Needed: the driven shaft of a small oil gear pump, 3,000 a year. Heights are along its axis from the floor of the gear chamber.

- It drives an equal gear 10.3 mm away. Each runs in a 12 mm bore, 4.6 mm high, with 0.02 to 0.04 mm of side play. Together they must move about 0.25 mL a turn.
- Plain 6 mm iron bearings: one 9 mm deep below the chamber, one from 4.6 to 18.1 mm.
- The lip of a 6 mm shaft seal runs at about 21 mm. The seal is pushed on over the upper end.
- A coupling drives it: a 5.2 mm bore from 27.5 to 34.5 mm, then a slot 3 mm wide that ends at 41.5 mm.
- Up to 0.32 N m at 2700 rpm; oil pressure pushes the gear sideways with 109 N. It runs in thin mineral oil.

Teeth and journals both rub against iron in thin oil, so the surface must be hard and the core tough: 16MnCr5, case-hardened and ground. Pinion and shaft are one piece, as a 6 mm shaft leaves no room for a key.

Twelve teeth of module 0.8 give the volume. So few teeth would be undercut by the hob, so the profile is shifted by 0.45, where 0.30 is the least. The tips come to 11.92 mm, and the width is 4.57 mm for 0.03 mm of play.

An undercut 5.4 mm across and 1.2 mm long on each side of the teeth lets the wheel grind journal and gear face fully. The journals are 5.97 mm. The upper one runs on to 25.5 mm, past the seal, then narrows by a cone to 5 mm, so the lip rides up without being cut.

The end is milled before hardening to a tang 2.9 mm thick and 7.5 mm long. At 0.32 N m it sees about 35 MPa of shear.

The part in FreeCAD (millimetres):

```python
"""Drive gear."""

from math import acos, cos, degrees, pi, radians, sin, tan

import FreeCAD as App
import Part
from FreeCAD import Vector

PLATE_T = 4.6
MODULE = 0.8
TEETH = 12
SHIFT = 0.45
TIP_D, GEAR_W = MODULE * (TEETH + 2 + 2 * SHIFT), PLATE_T - 0.03
BEARING_D, JOURNAL_L, SHAFT_TOP, TANG_D, UNDERCUT_D, UNDERCUT_L = 6, 8, 41.5, 5, 5.4, 1.2
JOURNAL_D = BEARING_D - 0.03
DRIVE_END = [(JOURNAL_D, 25.5), (TANG_D, 27), (TANG_D, SHAFT_TOP - 0.3), (TANG_D - 0.6, SHAFT_TOP)]  # the seal's lip clears the tang and rides up the cone
TANG_W = 2.9
TANG_L = 7.5


def turned(*profile):
    points = [Vector(x, 0, z) for x, z in profile]
    face = Part.Face(Part.makePolygon(points + points[:1]))
    return face.revolve(Vector(0, 0, 0), Vector(0, 0, 1), 360)


def tang(shape, end):
    cutters = [Part.makeBox(5, 10, TANG_L, Vector(x, -5, end - TANG_L)) for x in (-TANG_W / 2 - 5, TANG_W / 2)]
    return shape.cut(cutters)


def gear_shaft(end):
    """An involute pinion, cut on its shaft, with a grinding undercut on each side."""
    pressure = radians(20)
    base, tip = MODULE * TEETH / 2 * cos(pressure), TIP_D / 2
    root, half = tip - 2.25 * MODULE, (pi / 2 + 2 * SHIFT * tan(pressure)) / TEETH + tan(pressure) - pressure

    def polar(r, angle):
        return Vector(r * cos(angle), r * sin(angle), 0)

    def flank(r, side):
        roll = acos(min(base / r, 1))
        return polar(r, side * (half - tan(roll) + roll))

    def involute(side):
        curve = Part.BSplineCurve()
        curve.interpolate([flank(base + (tip - base) * k / 5, side) for k in range(6)])
        return curve.toShape()

    # one tooth and the root arc that follows it
    tooth = [
        Part.LineSegment(polar(root, -half), flank(base, -1)).toShape(),
        involute(-1),
        Part.Arc(flank(tip, -1), Vector(tip, 0, 0), flank(tip, 1)).toShape(),
        involute(1),
        Part.LineSegment(flank(base, 1), polar(root, half)).toShape(),
        Part.Arc(polar(root, half), polar(root, pi / TEETH), polar(root, 2 * pi / TEETH - half)).toShape(),
    ]
    pitch = degrees(2 * pi / TEETH)
    outline = [edge.rotated(Vector(0, 0, 0), Vector(0, 0, 1), k * pitch) for k in range(TEETH) for edge in tooth]
    gear = Part.Face(Part.Wire(outline)).extrude(Vector(0, 0, GEAR_W))

    r, low, high = JOURNAL_D / 2, -UNDERCUT_L, GEAR_W + UNDERCUT_L
    shaft = turned(
        (0, -JOURNAL_L), (r - 0.3, -JOURNAL_L), (r, 0.3 - JOURNAL_L), (r, low),
        (UNDERCUT_D / 2, low), (UNDERCUT_D / 2, high),
        (r, high), *[(d / 2, z) for d, z in end], (0, end[-1][1]),
    )
    return gear.fuse(shaft).removeSplitter()


result = tang(gear_shaft(DRIVE_END), SHAFT_TOP)
Part.show(result)
```
